A pump tower with mains parts inside is open towards the glass bottle that stands before it, and a cover has to close that opening, 205 mm high, against splashes and fingers. Taking the bottle's axis as x = y = 0 and heights from the tower's foot, the bottle is 136 mm across; the tower's aluminium side walls end at y = 70 mm, 106 mm apart outside and 101 mm inside; a kerb 5 mm high stands at the foot between radii of 75.2 and 76.7 mm; and the lid's wall, between radii of 72 and 75 mm, comes down to 205 mm. The cover goes in from above before the lid, must then stay put without tools, has pump and hoses behind it from y = 78 mm, is wiped clean, and is needed 2,000 times a year.

Flame-retardant ABS suits a cover over mains parts, and injection moulding gives the curved wall and its hooks in one piece. The front is hollowed to a radius of 72 mm, which keeps it 4 mm from the bottle while its edges reach forward to y = 52 mm. The wall is 2.8 mm thick, and 2.2 mm in a shallow field behind the bottle.

Nothing is screwed. Two hooks at the foot reach over the kerb and 3.5 mm down behind it; two at the top stand 3.4 mm up behind the lid's wall. Once the lid is on, the cover can move neither forward nor up. Along each side a tab 5 mm long slides behind the aluminium with 0.2 mm or more of play, which centres the cover and closes the joint.

Without its top hooks it is 204.4 mm high. The 0.6 mm left over lets the lid rest on the aluminium walls and not on the plastic.

CAD program (FreeCAD, mm):

```python
"""Tower front."""

import FreeCAD as App
import Part
from FreeCAD import Vector

WALL = 3
DECK_Z = 75
WELL_R = 72
TOWER_HALF = 53
NOSE_Y, JOINT_Y, SEAM_Z = 52, 70, 280
TOWER_H = SEAM_Z - DECK_Z
FRONT_H = TOWER_H - 0.6
KERB_H = 5  # keeps spills out of the deck's opening


def polygon(*points):
    """A face through 3D points."""
    corners = [Vector(*p) for p in points]
    return Part.Face(Part.makePolygon(corners + corners[:1]))


def both_sides(*right):
    """A block as high as the tower, through corners (x, y) and their mirror images."""
    corners = list(right) + [(-x, y) for x, y in reversed(right)]
    return polygon(*[(x, y, 0) for x, y in corners]).extrude(Vector(0, 0, TOWER_H))


def turned(*profile):
    """A solid of revolution through corners (r, z)."""
    return polygon(*[(r, 0, z) for r, z in profile]).revolve(Vector(0, 0, 0), Vector(0, 0, 1), 360)


front = both_sides((TOWER_HALF - 0.4, NOSE_Y), (TOWER_HALF, JOINT_Y), (TOWER_HALF - 2.7, JOINT_Y), (TOWER_HALF - 2.9, WELL_R + WALL))
nose_edges = [e for e in front.Edges if e.BoundBox.ZLength > 1 and abs(e.CenterOfMass.y - NOSE_Y) < 0.01]
front = front.makeFillet(2, nose_edges)
front = front.cut(Part.makeCylinder(WELL_R, TOWER_H))

hollow = both_sides((TOWER_HALF - 4.5, NOSE_Y), (TOWER_HALF - 4.1, WELL_R + 5))
front = front.cut(hollow.cut(Part.makeCylinder(WELL_R + WALL - 0.2, TOWER_H)))

# draft on the ends
x = -TOWER_HALF - 1
ends = polygon((x, NOSE_Y, 0.25), (x, WELL_R + WALL, 0), (x, WELL_R + WALL, FRONT_H), (x, NOSE_Y, FRONT_H - 0.25))
front = front.common(ends.extrude(Vector(2 * (TOWER_HALF + 1), 0, 0)))

# shallow field behind the bottle
field = Part.makeBox(78, WELL_R + 1, TOWER_H - 18, Vector(-39, 0, 9))
field = field.makeFillet(4, [e for e in field.Edges if e.BoundBox.YLength > 1])
front = front.cut(field.common(Part.makeCylinder(WELL_R + 0.6, TOWER_H)))

# hooks behind the deck's kerb and the lid's wall
trapezoid = Part.makePolygon  # not used
taper = 20 * (Vector(0, 1, 0).y * 0.03492076949174773)  # 2 degrees over the depth
blocks = []
for x in (-30, 30):
    low, high = WELL_R - 10, WELL_R + 10
    block = polygon((x - 7, low, -5), (x + 7, low, -5), (x + 7 - taper, high, -5), (x - 7 + taper, high, -5))
    blocks.append(block.extrude(Vector(0, 0, TOWER_H + 10)))
hooks = []
for z, way, reach in ((KERB_H + 0.5, 1, 5), (FRONT_H, -1, 3.3)):
    ring = turned(*[(WELL_R + r, z + way * h) for r, h in ((2, 0), (reach, 0), (reach + 0.1, -4), (reach + 2, -4), (reach + 2, 2.9), (2, 3))])
    hooks += [ring.common(block) for block in blocks]

result = front.fuse(hooks).removeSplitter()
Part.show(result)
```
